Design the bottom half of a camera case for a drone. z = 0 is the seam with the top half, which is 20 x 30 mm outside there with corners of 3 mm radius and 1.1 mm walls; y points forward along the lens axis.

The camera's board has its underside at z = -1.9 and 1.6 mm holes at (±5, -3). Under it sits the radio's can, 14 x 7 mm, centred at y = -9.7 and reaching z = -4.1. The camera turns 0.9 W into heat, much of it there. The sensor block reaches z = -4.

Two 1.4 x 5 mm screws with 2.7 mm heads go up through this half and the board into bosses that start at z = -1.1. The seam also shares three openings: 6.7 mm for the lens in front, 1.34 mm for a coax at the rear at x = -6, and 2.9 x 0.72 mm for wires on the right at y = -8.5. We make 100,000 a year.

Heat and the two screws shape this half. The outline follows the top half. The radio's can sets the depth: a floor at z = -5.5, 1.1 mm thick, leaves 0.3 mm under it.

Ten slots, about 1.6 x 5.8 mm each, open the floor in two rows of five. One row lies under the radio, the other ahead of the screws, so air has a way in and a way out. Together they open about 93 mm², but the can covers the whole rear row. Air from the front row gets there only through the 0.3 mm gap round the can's edge, 42 x 0.3 mm or about 13 mm². That gap, not the slots, limits the flow through the case; the rear slots help mostly by baring the can's face to the air below.

Two hollow posts rise to the board's underside and carry it. Each has a 3.1 mm well from below, which sinks the screw's head, and a 1.1 mm seat. From there a 5 mm screw reaches 3.1 mm into the top half's boss.

Half of each cable opening is cut into the rim, so the leads are laid in and pinched on closing. In ABS, wells and slots all draw straight down, and the mould needs no slides.

The model, in build123d:

```python
"""Camera base."""

import math
from build123d import *

WALL = 0.9
DRAFT = 1
FINE_HOLE = 1.6
FINE_WELL_D = 3.1
PLATE_T = 1.1
CAMERA_SIZE = (20, 30, 11)
CAMERA_WALL = 1.1
CAMERA_SCREWS = ((5, -3), (-5, -3))
CAMERA_LENS_D = 6.4
MODULE_Z = -1.9
CAMERA_LEAD_Y = -8.5
CAMERA_WIRE = 0.8
COAX_X = -6
COAX_D = 1.4


def post(d, root, tip, x=0, y=0, draft=DRAFT):
    """A round boss or core pin, d across at its tip and wider by the draft toward its root."""
    height, base = abs(tip - root), Plane((x, y, root), x_dir=(1, 0, 0), z_dir=(0, 0, tip - root))
    return Solid.make_cone(d / 2 + height * math.tan(math.radians(draft)), d / 2, height, base) if draft else Solid.make_cylinder(d / 2, height, base)


def block(xs, ys, root, tip, corner=0, draft=DRAFT):
    """A rib, box or pocket that spans xs and ys at its tip and is wider by the draft toward its root."""
    with BuildPart() as box:
        for z, grow in ((root, abs(tip - root) * math.tan(math.radians(draft))), (tip, 0)):
            with BuildSketch(Plane.XY.offset(z)), Locations((sum(xs) / 2, sum(ys) / 2)):
                size = (xs[1] - xs[0] + 2 * grow, ys[1] - ys[0] + 2 * grow)
                RectangleRounded(*size, corner + grow) if corner else Rectangle(*size)
        loft(ruled=True)
    return box.part


def camera_cup(side, wall=0):
    """Half of the camera's case about its seam, or with a wall the room in it."""
    width, length, height = CAMERA_SIZE
    with BuildPart() as cup:
        with BuildSketch():
            RectangleRounded(width - 2 * wall, length - 2 * wall, 3 - wall)
        extrude(amount=height / 2 - wall, dir=(0, 0, side), taper=1.5 * DRAFT)
        fillet(cup.faces().sort_by(Axis.Z)[-(side > 0)].edges(), 2 - wall)
    return cup.part


def camera_ports():
    """Lens, coax and lead pass between the case's halves, which grip the last two."""
    width, length, _ = CAMERA_SIZE
    rounds = [rod((x, y - 2, 0), (x, y + 2, 0), d) for x, y, d in ((0, length / 2, CAMERA_LENS_D + 0.3), (COAX_X, -length / 2, COAX_D - 0.06))]
    return [*rounds, Solid.make_box(4, 3.6 * CAMERA_WIRE, 0.9 * CAMERA_WIRE, Plane((width / 2 - 2, CAMERA_LEAD_Y - 1.8 * CAMERA_WIRE, -0.45 * CAMERA_WIRE)))]


def rod(a, b, d):
    return Solid.make_cylinder(d / 2, (Vector(b) - Vector(a)).length, Plane(a, z_dir=Vector(b) - Vector(a)))


bottom = -CAMERA_SIZE[2] / 2
with BuildPart() as base:
    add(camera_cup(-1))
    add([camera_cup(-1, CAMERA_WALL), *camera_ports()], mode=Mode.SUBTRACT)
    with Locations(*CAMERA_SCREWS):
        add(post(FINE_WELL_D + 2 * WALL, bottom + CAMERA_WALL, MODULE_Z))
        add([post(FINE_WELL_D, bottom, MODULE_Z - PLATE_T), post(FINE_HOLE, MODULE_Z - PLATE_T, MODULE_Z)], mode=Mode.SUBTRACT)
    with Locations((0, -9.4, bottom), (0, 4, bottom)), GridLocations(2.8, 0, 5, 1):
        add(block((-0.8, 0.8), (-2.9, 2.9), 0, CAMERA_WALL), mode=Mode.SUBTRACT)  # air comes in at the front and leaves under the radio

result = base.part
```
